Close the front of the tracker's yoke under the telescope; the same part closes the back. Heights are from the head's underside, radii from its upright axis. The uprights stand 82 mm apart, with M3 clearance holes 40 mm forward, at 150 and 188 up. Near 210 up their inner faces end 59 mm forward. Foam 3 mm thick, squeezed to 2, seals both sides, and also the foot against the floor's rim (radius 60, 104 to 112 up). The yoke's deck reaches radius 61.5. Hide the ring at radius 61, 96 to 104 up. The telescope sweeps a 96 mm radius about a level axis at 312, and the rim round its beam window 98 mm, down to 63° below level; stay 2 mm clear. Its beam dips to 55° below level; stay 4 mm off its centre line. Front and back parts meet under the telescope, 1 mm apart, in a rubber seal. Water mustn't pool. Show a 36 x 6 mm status lamp. IP54; 1,000 a year.

This is an injection moulding in PC-ABS with a 2.5 mm wall. The round wall has 62 mm radius inside, which clears the deck by 0.5 mm and leaves the foot's foam its 2 mm. It is 78 mm wide, for 2 mm of foam each side. Lugs with 2 mm bosses bear on the uprights and set that gap; they hold M3 inserts. A tongue hangs down over the ring.

The brow's face leans at 55°, parallel to the lowest beam and 4.4 mm under its centre line. It carries the lamp. Its nose reaches 66 mm forward, 7 mm past the uprights' inner faces, so there the foam is a full sheet that shuts the hollow ends. Behind it the top falls at 14° under the telescope, then rises to a ridge at 213.5 mm, so water runs away from the joint. The valley between would hold it, so a 5 mm gutter drains through the brow.

The mould opens at 15° to level. The top's 14° and the brow's underside at 16° then both release without a slide. The four insert holes lie across that direction, and are drilled after moulding.

The part in CadQuery (millimetres):

```python
"""Apron. Closes the yoke's middle, before and behind; its tongue laps over the base. It leaves its mould along the saddle's slope."""

import math
import cadquery as cq

GASKET_GAP = 2
WALL = 2.5
DRAFT = 1
ROOT_FILLET = 0.8
CAST_DRAFT = 1.5
TILT_Z = 312
TILT_SWING = 145
YOKE_Z = 104
GAP = 41
APRON_R, APRON_LOW, APRON_TONGUE, APRON_HALF = 64.5, 94, 60, GAP - GASKET_GAP
BROW_Y, BROW_Z, BROW_SLOPE = 66, 210, TILT_SWING - 90  # its face leans back, so that the lowest beam passes it
SADDLE, SADDLE_Z = 14, 209.5  # behind the brow it falls toward the middle, under the telescope
RIDGE_Z, RIDGE_FALL = 213.5, 4  # the aprons meet on a ridge, which sheds water
GUTTER_X, GUTTER_Y, GUTTER_W, GUTTER_FALL, GUTTER_DRAFT, GUTTER_FILLET = 12, 6, 5, 6, 5, 0.7  # drains the saddle through the brow; y: where it begins
APRON_LUG_H, APRON_LUG_T, APRON_BOSS_D, APRON_INSERT, SADDLE_GAP = 10, 2, 7.5, (4, 3, 4), 1  # insert: outside, thread, length
APRON_SCREWS = [(-40, z) for z in (150, 188)]
LAMP = (36, 6)
LAMP_X = -18
LAMP_UP = 10


def outline(points):
    """A closed sketch through (u, v) or (u, v, corner radius)."""
    corners = [p[:2] for p in points]
    sketch = cq.Sketch().polygon(corners + corners[:1])
    for u, v, radius in (p for p in points if len(p) == 3):
        sketch = sketch.vertices(cq.selectors.NearestToPointSelector((u, v, 0))).fillet(radius).reset()
    return sketch


def mirrored(half):
    """The points of a whole outline from those of its right half."""
    return half + [(-p[0], *p[1:]) for p in half[::-1]]


def lean(height, angle=CAST_DRAFT):
    return height * math.tan(math.radians(angle))


def across(points, half):
    """An outline in y and z, extruded to both sides of the middle."""
    return cq.Workplane("YZ", origin=(-half, 0, 0)).placeSketch(outline(points)).extrude(2 * half)


def gutter(inset):
    """Falls from the ridge's flank through the saddle's lowest line, and out over the round wall."""
    half = GUTTER_W / 2 + inset
    section = mirrored([(half - lean(inset, GUTTER_DRAFT), -inset, 1 + inset), (half + lean(30, GUTTER_DRAFT), 30)])
    return (
        cq.Workplane("XZ", origin=(0, BROW_Y, 0))
        .placeSketch(outline(section))
        .extrude(2 * BROW_Y)
        .rotate((0, 0, 0), (1, 0, 0), GUTTER_FALL)
        .translate((GUTTER_X, -GUTTER_Y, RIDGE_Z - lean(GUTTER_Y, RIDGE_FALL)))
    )


def apron_body(bottom, inset=0.0):
    """The apron's outer form, or that form less a wall: a round wall, the brow over it, the saddle and the ridge."""
    steep, under = lean(1, BROW_SLOPE), lean(1, SADDLE + 2 * DRAFT)
    # where the three slopes meet the axis
    sill = BROW_Z + inset - BROW_Y * under
    saddle = SADDLE_Z - inset
    apex = BROW_Z + BROW_Y * steep - inset / math.cos(math.radians(BROW_SLOPE))
    nose, crest, foot = (
        (-y, apex - y * steep)
        for y in ((apex - sill) / (steep + under), (apex - saddle) / (steep + lean(1, SADDLE)), BROW_Y + 1)
    )
    valley = (RIDGE_Z - SADDLE_Z) / (lean(1, SADDLE) + lean(1, RIDGE_FALL))
    top = [
        (*crest, ROOT_FILLET if inset else 2),
        (-valley, saddle + lean(valley, SADDLE), 5 + inset),
        (0, RIDGE_Z - inset),
    ]
    brow = across([(0, sill), (*nose, ROOT_FILLET if inset else 1.2), (0, apex)], GAP + 1)
    profile = across([(0, bottom), (foot[0], bottom), foot, *top], GAP + 1)
    return (
        cq.Workplane("XY", origin=(0, 0, bottom))
        .circle(APRON_R - inset)
        .extrude(apex - bottom)
        .union(brow)
        .intersect(profile)
        .cut(gutter(inset))
    )


def apron_room():
    """The hollow behind the wall, rounded where the gutter's sides meet brow and saddle."""
    hollow = apron_body(APRON_LOW, WALL)
    above = cq.Workplane("XY", origin=(0, 0, RIDGE_Z - 0.5)).box(200, 200, 50, centered=(True, True, False))
    lobes = (
        hollow.intersect(above)
        .edges()
        .filter(lambda e: abs(e.Center().x - GUTTER_X) < GUTTER_W + WALL and e.Center().z > RIDGE_Z)
        .fillet(GUTTER_FILLET)
    )
    return hollow.cut(above).union(lobes)


def apron_shell():
    edge = [(APRON_TONGUE / 2, APRON_LOW, 4), (APRON_TONGUE / 2 + 2, YOKE_Z, 2), (APRON_HALF, YOKE_Z), (APRON_HALF, TILT_Z)]
    front = cq.Workplane("XZ", origin=(0, -SADDLE_GAP / 2, 0)).placeSketch(outline(mirrored(edge))).extrude(80)
    return apron_body(APRON_LOW).intersect(front).cut(apron_room())


height, flare = APRON_LUG_H, APRON_LUG_H / 2 + lean(30, DRAFT)
shell, within = apron_shell(), apron_body(APRON_LOW, WALL / 2)

# its boss bears on the upright, and sets the gasket's gap
boss_h = GASKET_GAP + 1
boss = cq.Workplane(
    obj=cq.Solid.makeCone(
        APRON_BOSS_D / 2 + lean(boss_h, DRAFT), APRON_BOSS_D / 2, boss_h, cq.Vector(-1, 0, 0), cq.Vector(1, 0, 0)
    )
)
lug_plan = (
    cq.Workplane("XY", origin=(0, 0, -height))
    .polyline([(0, height), (-APRON_LUG_T, height), (-APRON_LUG_T - lean(30 + height, DRAFT), -30), (0, -30)])
    .close()
    .extrude(2 * height)
)
lug = (
    across(
        [(height / 2, -height / 2, height / 2 - 0.2), (height / 2, height / 2, height / 2 - 0.2), (-27, flare), (-27, -flare)],
        2 * APRON_LUG_T,
    )
    .intersect(lug_plan)
    .union(boss)
    .edges(cq.selectors.NearestToPointSelector((0, 0, 0)))  # the boss's root
    .fillet(ROOT_FILLET)
    .rotate((0, 0, 0), (1, 0, 0), -SADDLE - DRAFT * 2 + DRAFT)
)
lower, upper = (lug.translate((APRON_HALF, y, z)) for y, z in APRON_SCREWS)
lugs = lower.union(upper).mirror("YZ", union=True)

# flat for the gate
gate = (
    cq.Workplane("XY")
    .circle(APRON_TONGUE / 2)
    .extrude(-5)
    .rotate((0, 0, 0), (1, 0, 0), -SADDLE - DRAFT)
    .translate((0, WALL - APRON_R, APRON_LOW + 0.1))
)
inserts = cq.Workplane("YZ", origin=(-GAP, 0, 0)).pushPoints(APRON_SCREWS).circle(APRON_INSERT[0] / 2).extrude(2 * GAP)
lamp = (
    cq.Workplane("XY")
    .box(*LAMP, WALL)
    .edges("|Z")
    .fillet(1)
    .translate((0, LAMP_UP, -WALL / 2))
    .rotate((0, 0, 0), (1, 0, 0), BROW_SLOPE)
    .translate((LAMP_X, -BROW_Y, BROW_Z))
)

result = lugs.intersect(within).union(shell).cut(gate).cut(inserts).cut(lamp)
```
